Seal between the glass of a touch screen and the plastic bezel in front of it, on a laboratory instrument that is wiped with 70% ethanol or isopropanol.

- The bezel presses with a flat rim round the picture: inner edge 171 × 128 mm, outer edge 178 × 135 mm.
- The glass lies 1.0 mm behind this rim. Allow for 0.3 mm either way from moulding and assembly.
- The display is 196 × 146 mm, centred on the rim, and flat right across.
- Liquid from a wet cloth must not run behind the bezel.
- The seal must not show in the window, and must press gently, since the glass is touch-sensitive.
- It is fitted to the bezel by hand before the display is brought up.
- 3,000 are needed a year.

A gap that may be anything from 0.7 to 1.3 mm calls for something soft. The material is soft closed-cell EPDM foam: open cells would soak up liquid and pass it on behind the bezel, and EPDM withstands ethanol and isopropanol. Foam 1.5 mm thick is squeezed by a third at the nominal 1.0 mm, and is still squeezed by 0.2 mm at the widest gap. Solid rubber of that thickness would press much harder on the glass.

The outline is flat, so a steel-rule die cuts it from sheet in one stroke, at little tooling cost for 3,000 a year. It is one closed frame, because a joint between strips would be a place for liquid to get through. The sheet is bought with adhesive on one side, which holds the limp frame on the bezel's rim until the display is brought up.

The opening is 172 × 129 mm. Its edge stands 0.5 mm back from the rim's inner edge on every side, which gives the squeezed foam room before it shows. Outside it measures 179 × 136 mm, 0.5 mm past the rim. The strip is therefore 3.5 mm wide, with 3 mm of it under the rim.

CAD program (CadQuery, mm):

```python
"""Screen gasket."""

import cadquery as cq

SCREEN = (171, 128)


def grown(size, by):
    return [v + 2 * by for v in size]


def pad(size, r, height):
    """A rectangle with round corners, drawn at z = 0, that runs up to the height."""
    return cq.Workplane("XY").rect(*size).extrude(height).edges("|Z").fillet(r)


result = pad(grown(SCREEN, 4), 3, 1.5).cut(pad(grown(SCREEN, 0.5), 1, 1.5))
```
